Inside the ASA body of a pool cleaner, a round cassette turns slowly with the hose. This part is its lower bearing.

Take the stop in the body's bore as zero, and measure downward. The bore is 62.4 mm across just below the stop and widens to 63.1 at 33 mm; above the stop it is 60.8. You enter from below. The cassette comes later, blind, from above. Its nose is 52 mm across down to 15 mm.

The body has two three-cornered windows, one in each flank, with 8.5 mm legs. Their lower edges lie at 33 mm, and they span 1.5 to 10 mm to one side of the flank's centre line, the same side of the body for both, with the upright leg at 10 mm. The body's mouth is cut at 45 degrees, so the bore ends at 20 mm in the middle of that side, a quarter turn from the flanks, but only at 41 mm below the windows' upright legs. The windows may hold you, but must end up covered, or suction draws water through them.

The side load is about 8 N. Silty, chlorinated water. A small leak past the nose is harmless. 30,000 a year.

The load is small, so a plain plastic ring will do as a bearing. I mould it in ASA like the body, so the two swell and shrink alike.

The bearing land is 52.5 mm across and 3 mm long, which gives the nose 0.25 mm all round; silt finds little face to stick in. Above it a 7 mm funnel opens to about 61 mm and catches the cassette as it comes down.

Two tongues, 15 mm wide and 2.2 mm thick, reach down past the windows and cover them. Each carries a 4 mm barb that stands 0.7 mm beyond the bore. It slopes on its upper side, to slide in from below, and is flat underneath, so it catches on the window's lower edge. The mould reaches down to each barb from one side and needs no slides.

CAD program (FreeCAD, mm):

```python
"""Inlet seat. Names that end in _S are stations, counted up the bore, with the stop at 50. The part's origin lies on the bore's axis at station 31, 19 mm below the stop, and z points up."""

import math
import FreeCAD as App
import Part
from FreeCAD import Vector

DRAFT = 0.6
SLOPE = math.tan(math.radians(DRAFT))
RIB_SLOPE = math.tan(math.radians(1))
STEP_S, STEP_R, STEP_W = 50, 31.2, 0.8  # stop for the inlet seat
CLIP_WINDOW = (17, -10, 8.5)  # station, offset and leg of the three-cornered window
SEAT_S, SEAT_WALL, SEAT_LAND, FUNNEL_L = 31, 2.2, 3, 7
CLIP_W, CLIP_BARB, CLIP_TAIL, TONGUE_W = 4, 0.7, 3, 15
PLAY = 0.25
CHAMBER_R = 26
ORIGIN, AXIS = Vector(0, 0, 0), Vector(0, 0, 1)


def section(points, base=0):
    """Half section of a round piece from (radius, station) corners; the piece's origin lies at station base."""
    corners = [Vector(r, 0, s - base) for r, s in points]
    return Part.Face(Part.makePolygon(corners + corners[:1]))


def rib(points, width, root, tip, base=0):
    """A narrow strip of a round section, centred on +x: width at station root, and thinning by its draft toward station tip."""
    reach = max(r for r, _ in points) + 1
    strip = section(points, base).rotated(ORIGIN, AXIS, -30).revolve(ORIGIN, AXIS, 60)
    over = math.copysign(1, tip - root)
    thin = width / 2 - abs(tip - root + 2 * over) * RIB_SLOPE
    corners = [Vector(0, -width / 2, root - over - base), Vector(0, width / 2, root - over - base),
               Vector(0, thin, tip + over - base), Vector(0, -thin, tip + over - base)]
    outline = Part.Face(Part.makePolygon(corners + corners[:1]))
    return strip.common(outline.extrude(Vector(reach, 0, 0)))


def body_bore_r(s):
    return STEP_R + (STEP_S - s) * SLOPE - (STEP_W if s > STEP_S else 0)


def clip_angles():
    s, v, _ = CLIP_WINDOW
    angle = math.degrees(math.acos((-v - CLIP_W / 2 - 0.8) / body_bore_r(s)))
    return angle, -angle


out, bore, journal = STEP_R, CHAMBER_R + PLAY, STEP_S - FUNNEL_L
catch = CLIP_WINDOW[0] + 0.1
tip = body_bore_r(catch) + CLIP_BARB
seat = section([(out, SEAT_S), (out - 0.2, STEP_S - 0.4), (out - 0.35, STEP_S), (STEP_R - STEP_W - 0.1, STEP_S), (bore, journal), (bore + 0.05, journal - SEAT_LAND),
                (bore + 1.2, journal - SEAT_LAND), (out - SEAT_WALL - 0.8, journal - 1), (out - SEAT_WALL - 0.2, journal - 1), (out - SEAT_WALL, SEAT_S)], SEAT_S).revolve(ORIGIN, AXIS, 360)
# two tongues shut the body's three-cornered windows against the suction, and their barbs catch in them
tongue = rib([(out, SEAT_S), (out - SEAT_WALL, SEAT_S), (out - SEAT_WALL + 0.4, catch - CLIP_TAIL), (out, catch - CLIP_TAIL), (out + 0.15, catch)],
             TONGUE_W, SEAT_S, catch - CLIP_TAIL, SEAT_S)
barb = rib([(out - 0.5, catch), (tip, catch), (tip, catch + 0.6), (out, catch + 3.4), (out - 0.5, catch + 3.4)], CLIP_W, catch, catch + 3.4, SEAT_S)
clips = [piece.rotated(ORIGIN, AXIS, angle) for angle in clip_angles() for piece in (tongue, barb)]

result = seat.fuse(clips).removeSplitter()
Part.show(result)
```
